Spur pinions on two gearmotors must not creep off their shafts. Both shafts point upward, and this part holds the pinion down at the end of each.

- Shaft: 14 mm, with an M5 thread in its end, which lies 0.5 mm below the pinion's end face.
- Pinion: bore 14 mm with a 0.5 mm chamfer; a keyway 5 mm wide reaches 9.3 mm from the axis. The smaller pinion's end face is 26 mm across.
- Screw: M5 button head, 2.75 mm high.
- Another plate passes 8 mm above the pinion's end face; keep at least 2 mm clear of it.
- Axial load: slight, as the teeth are straight.
- Grease nearby, dry air; 800 a year.

A flat disc is enough, since straight teeth give no thrust to speak of. It is laser cut from 2 mm S235, tumbled and zinc plated.

The outside is 22 mm. Its radius of 11 mm covers the keyway, which reaches 9.3, so the key can't climb out, and it stays inside the 26 mm end face. It bears on the pinion from the 15 mm chamfered mouth outward. Because the shaft ends 0.5 mm lower, the screw clamps the pinion and not the shaft.

Height decides the thickness: 2 mm of washer and 2.75 of screw head leave 3.25 mm under the plate above. The hole is 5.5 mm, a normal clearance for M5.

The model, in CadQuery:

```python
"""End washer."""

import cadquery as cq

WASHER_T = 2
METRIC = {3: (0.5, 3.4, 5.5, 2.5), 4: (0.7, 4.5, 7, 3), 5: (0.8, 5.5, 8.5, 4), 6: (1, 6.6, 10, 5), 8: (1.25, 9, 13, 6), 10: (1.5, 11, 16, 8)}


def annulus(outside, bore, t):
    return cq.Workplane("XY").circle(outside / 2).circle(bore / 2).extrude(t)


result = annulus(22, METRIC[5][1], WASHER_T)
```
